- Non-slip, soft cover for the flat metal top of a serving robot, where people rest a hand or lay down a card.
- The metal top measures 410 × 106 mm, with corners of 6 mm radius.
- Four screw heads stand on it, 9.5 mm in diameter and 2.75 mm high, at (±194, ±26) from its middle. They are fitted before the mat and must stay within reach of a key.
- Wiped daily with kitchen cleaner; warm plates may touch it.
- One a year.

Silicone grips, stands warm plates and kitchen cleaner, and comes as sheet. One flat piece is cut by laser, without a die.

I make it 408 × 104 mm with 5 mm corners. The 1 mm of bare metal all round hides small errors in bonding and keeps the edge from being peeled up by a cloth.

Holes of 12 mm leave 1.25 mm around each screw head, so the screws can be undone without lifting the mat. A thickness of 2 mm is enough for grip. The screw heads then stand 0.75 mm proud, which a hand can feel.

CAD program (CadQuery, mm):

```python
"""Bridge mat."""

import cadquery as cq

MAT_T = 2
BRIDGE_PLATE_W = 410
BRIDGE_PLATE_L = 106
BRIDGE_SCREW = (194, 26)


def four(*spots):
    """Each spot in all four quarters."""
    return [(sx * x, sy * y) for x, y in spots for sx, sy in ((1, -1), (1, 1), (-1, 1), (-1, -1))]


BRIDGE_SCREWS = four(BRIDGE_SCREW)

result = (
    cq.Workplane("XY")
    .rect(BRIDGE_PLATE_W - 2, BRIDGE_PLATE_L - 2)
    .extrude(MAT_T)
    .edges("|Z")
    .fillet(5)
    .pushPoints(BRIDGE_SCREWS)
    .circle(12 / 2)
    .cutThruAll()
)
```
